Operators press a button at the end of a robot arm to lead it by hand, and a green light round the button shows that it is live. You are designing that ring.

It drops into a Ø19 recess in the side of a Ø88 aluminium flange. The recess has a flat floor 39.5 mm from the flange's axis. The button's M10 stem passes through the ring into the flange, and its head, Ø13 and 2 mm high with a further 0.4 mm raised centre, bears on the ring. The button is of stainless steel, with the green LED inside it and an O-ring under its head. The head must be supported, and the raised centre may not stand beyond the Ø88 surface, or it will be pressed by accident. Splashes and knocks from workpieces are normal. We need 500 a year.

Polycarbonate passes light and survives knocks that would crack acrylic. At 500 a year I turn the ring from green rod, as a mould for so small and plain a piece wouldn't pay.

It is Ø18.9, for an easy fit in the recess, with a 10.3 mm hole for the stem. A Ø13.2 counterbore, 2 mm deep, takes the button's head, so the head lies level with the ring and a band 2.85 mm wide stays visible round it. Under the head 1.8 mm of plastic remains to take the clamping.

The total height is 3.8 mm. The ring's top is then 43.3 mm from the flange's axis and the button's raised centre 43.7 mm, just inside the 44 mm surface. Where that surface curves away, the ring's rim stands up to 0.3 mm proud. Both outer edges have 0.3 mm chamfers, the lower one to start the ring in its recess.

The 0.05 mm gap round the ring lets splashes in, and nothing in its shape stops them from creeping under it to the button's thread. So I bed the ring in a thin bead of neutral-cure silicone, which doesn't attack polycarbonate. The button must be tightened while the silicone is wet, to bring the ring down on the recess's floor: a thick bed would lift the raised centre beyond the Ø88 surface. The button's O-ring seals the head to the ring.

The ring has no light of its own. The LED is inside the button, and a plain steel stem and head would keep its light from the ring, which then stays dark. So I ask the button's designer to order it with a clear window, 1 mm high and sealed against splashes, all round the side of its 2 mm high head at mid-height, facing the counterbore's wall. The counterbore stays smooth, to let that light in and to give the O-ring a good seat. The ring's top is sanded matt: a smooth one reflects light that comes in from the side back into the plastic, while a matt one scatters it out. The matt top and the silicone don't alter the ring's shape, so the program only notes them.

CAD program (CadQuery, mm):

```python
"""Light ring. Its axis is the button's; z = 0 on the recess's floor, 39.5 mm from the flange's axis, and +z points outward."""

import cadquery as cq

EDGE = 0.3
LIGHT_RING = 19
BUTTON_HEAD = 13
BUTTON_THREAD = 10

LIGHT_RING_HEIGHT, BUTTON_HEAD_HEIGHT = 3.8, 2


def make_light_ring():
    """The top is sanded matt, to scatter the light out; the foot is bedded in neutral-cure silicone."""
    return (
        cq.Workplane("XY")
        .circle(LIGHT_RING / 2 - 0.05)
        .extrude(LIGHT_RING_HEIGHT)
        .edges("%CIRCLE")
        .chamfer(EDGE)
        .faces(">Z")
        .workplane(origin=(0, 0, LIGHT_RING_HEIGHT))
        .cboreHole(BUTTON_THREAD + 0.3, BUTTON_HEAD + 0.2, BUTTON_HEAD_HEIGHT)
    )


result = make_light_ring()
```
